This bracket holds a room tracker beside the thumb on the right hand of a haptic glove. Datum: the middle of a flat pad on the hand case, x toward the fingers, y toward the thumb, z up. The pad is 32 by 38 mm (x by y), with M3 inserts, 6 mm deep, at (±10, ±13.5).

The tracker weighs 89 g. The centre of its base goes at (0, 48, -0.5), facing along (-0.12, 0.89, 0.44). It has a 1/4-20 UNC thread 8 mm deep, and a pin hole 4.8 mm wide and 4 mm deep, 14 mm from the thread on the upper side. Use the 16 mm long camera thumb screw with its 16 by 3.5 mm head.

The thumb's housing moves below: within 12 mm behind the tracker's base, stay less than 10 mm under its axis. Worst load: a 150 N knock along -z at (2, 104, -23.5). We build 100 a year, and 100 mirrored.

The knock decides the shape. It acts 85 mm beyond the pad's edge at y = 19, so it bends the arm there with 12.75 N·m. The inner screws, 32.5 mm behind that edge, take 12,750 / (2 × 32.5) = 196 N each.

The arm is 32 mm wide, as wide as the pad. It rises from 6 mm at the heel to 16 mm at the pad's edge, where the moment is greatest. The weakest section is through the outer screw wells, at about 19 MPa, under half of what sintered PA12 bears.

The tracker's seat is a 32 mm boss, 10 mm thick, so the 16 mm screw enters 6 mm of the 8 mm thread. A printed pin, 4.4 mm wide and 3 mm high, stops it from turning. Below, the boss is cut flat 9 mm from the axis for the thumb. The thumb screw's recess opens underneath, so the tracker goes on before the bracket is fitted.

Slanted seat and wells print in one piece, and the left one is the same file mirrored.

The part in OpenSCAD (millimetres):

```openscad
/*
Right tracker mount. The origin is in the wrist: the middle of the case's pad,
the brief's datum, lies at (8, 13, 47.5), and the axes run the same way. The
tracker stands on a locating pin and a 1/4-20 UNC camera screw, which is
tightened before the mount goes on the cover.
A knock of 150 N on the outer horn pulls each inner M3 screw with 200 N, a
quarter of what its insert holds, and stresses the arm with 19 MPa of 48.
*/

$fn = 96;
eps = 0.01;

BOSS_Z = 47.5;
TRACKER = [8, 61, 47, -63, -15, 0];  // x, y, z, roll, pitch, yaw
MOUNT_PAD = [32, 38];
MOUNT_AT = [8, 13];
MOUNT_T = 6;
ARM_H = 16;
ARM_HAUNCH = 8;
MOUNT_SCREWS = [for (x = [-10, 10], y = [-13.5, 13.5]) MOUNT_AT + [x, y]];
TRACKER_TURN = 98;
TRACKER_PIN = 14;
TRACKER_SEAT = 10;
TRACKER_KNOB = [16, 3.5];
HEEL_R = 5;

MOUNT_SEAT = BOSS_Z + MOUNT_T - 1.5;

x = MOUNT_AT[0];
width = MOUNT_PAD[0];
heel = MOUNT_AT[1] - MOUNT_PAD[1] / 2;
toe = MOUNT_AT[1] + MOUNT_PAD[1] / 2;

module pose(p) {
    translate([p[0], p[1], p[2]])
        rotate([p[3], p[4], p[5]])
            children();
}

module posts(places, d, z0, z1) {
    for (p = places)
        translate([p[0], p[1], z0])
            cylinder(d = d, h = z1 - z0);
}

// plan of the arm, with the heel's corners rounded
module plan() {
    hull() {
        for (s = [-1, 1])
            translate([x + s * (width / 2 - HEEL_R), heel + HEEL_R])
                circle(HEEL_R);
        translate([x - width / 2, toe])
            square([width, TRACKER[1] - toe + 1]);
    }
}

module arm() {
    intersection() {
        translate([x - width / 2, 0, 0])
            rotate([90, 0, 90])
                linear_extrude(width)
                    polygon([
                        [heel, BOSS_Z],
                        [toe + ARM_HAUNCH, BOSS_Z],
                        [TRACKER[1], BOSS_Z - ARM_HAUNCH],
                        [TRACKER[1], BOSS_Z + ARM_H],
                        [toe, BOSS_Z + ARM_H],
                        [heel, BOSS_Z + MOUNT_T]
                    ]);
        linear_extrude(BOSS_Z + ARM_H + 1)
            plan();
    }
}

difference() {
    union() {
        difference() {
            arm();
            // room for the camera screw's knob, behind the seat
            pose(TRACKER)
                posts([[0, 0]], TRACKER_KNOB[0] + 1,
                      -TRACKER_SEAT - 4 * TRACKER_KNOB[1], -TRACKER_SEAT + eps);
        }
        pose(TRACKER)
            posts([[0, 0]], 32, -TRACKER_SEAT, 1);
    }
    pose(TRACKER) {
        // everything above the tracker's face
        translate([-40, -40, 0])
            cube(80);
        // a flat, which clears the thumb's housing
        translate([-20, 13 - 4, -12])
            cube([40, 8, 12 + eps]);
        posts([[0, 0]], 6.8, -12, eps);
    }
    posts(MOUNT_SCREWS, 3.4, BOSS_Z - eps, MOUNT_SEAT + eps);
    posts(MOUNT_SCREWS, 6.5, MOUNT_SEAT, BOSS_Z + ARM_H + eps);
}

// locating pin
pose(TRACKER)
    rotate(TRACKER_TURN)
        posts([[-TRACKER_PIN, 0]], 4.4, -eps, 3);
```
